Background: a grill's tube leg is held by a single M6 screw that comes down through the bowl's floor. This piece gives the screw its thread. Distances run down from the face that meets the bowl.
- Tube: 15 mm outside, 13.8 mm bore, cut square, its end 1 mm below that face.
- After fitting, four dimples are punched into the tube at 9 mm. Inside they are round, of 2.1 mm radius, and reach in to a 12.2 mm circle.
- The screw enters 9 mm.
- It must not turn while the screw is tightened, nor pull out, and it passes the leg's load of 57 N to the bowl.
- Outdoors, close to the fire.
- 400,000 a year.

The piece is cold formed from C10C steel, tapped M6 and nickel plated, which at 400,000 a year wastes far less metal than turning.

A head 15 mm across and 1 mm thick lies on the tube's end and carries the load into the bowl. The body is 13.9 mm over a shallow knurl, which crushes into the 13.8 mm bore. A 0.8 mm chamfer starts it.

The dimples fill a groove 12.2 mm in diameter, centred at 9 mm. It is 3.3 mm wide, the same as the dimples where they leave the bore. Their flanks therefore bear on the knurled edges and, with the press fit, stop the nut from turning as well as from pulling out. The whole piece is 13 mm long, so the screw's 9 mm all find thread.

The part in OpenSCAD (millimetres):

```openscad
// Leg nut.

$fn = 96;

LEG_D = 15;
LEG_WALL = 0.6;
DIMPLE_AT = 9;
DIMPLE_DEPTH = 0.8;
NUT_D = 13.9;  // over a knurl 0.3 deep, which crushes to the tube's bore
NUT_L = 13;
NUT_HEAD = 1;
NUT_GROOVE_W = 3.3;
NUT_CHAMFER = 0.8;
NUT_GROOVE_D = LEG_D - 2 * (LEG_WALL + DIMPLE_DEPTH);

eps = 0.01;

module groove() {
    translate([0, 0, -DIMPLE_AT])
        difference() {
            cylinder(h = NUT_GROOVE_W, r = NUT_D, center = true);
            cylinder(h = NUT_GROOVE_W + 2 * eps, d = NUT_GROOVE_D, center = true);
        }
}

module nut() {
    difference() {
        union() {
            translate([0, 0, -NUT_L])
                rotate_extrude()
                    polygon([
                        [0, 0],
                        [NUT_D / 2 - NUT_CHAMFER, 0],
                        [NUT_D / 2, NUT_CHAMFER],
                        [NUT_D / 2, NUT_L],
                        [0, NUT_L]
                    ]);
            translate([0, 0, -NUT_HEAD])
                cylinder(h = NUT_HEAD, d = LEG_D);
        }
        groove();
        translate([0, 0, -NUT_L - eps])
            cylinder(h = NUT_L + 2 * eps, d = 6);  // M6
    }
}

nut();
```
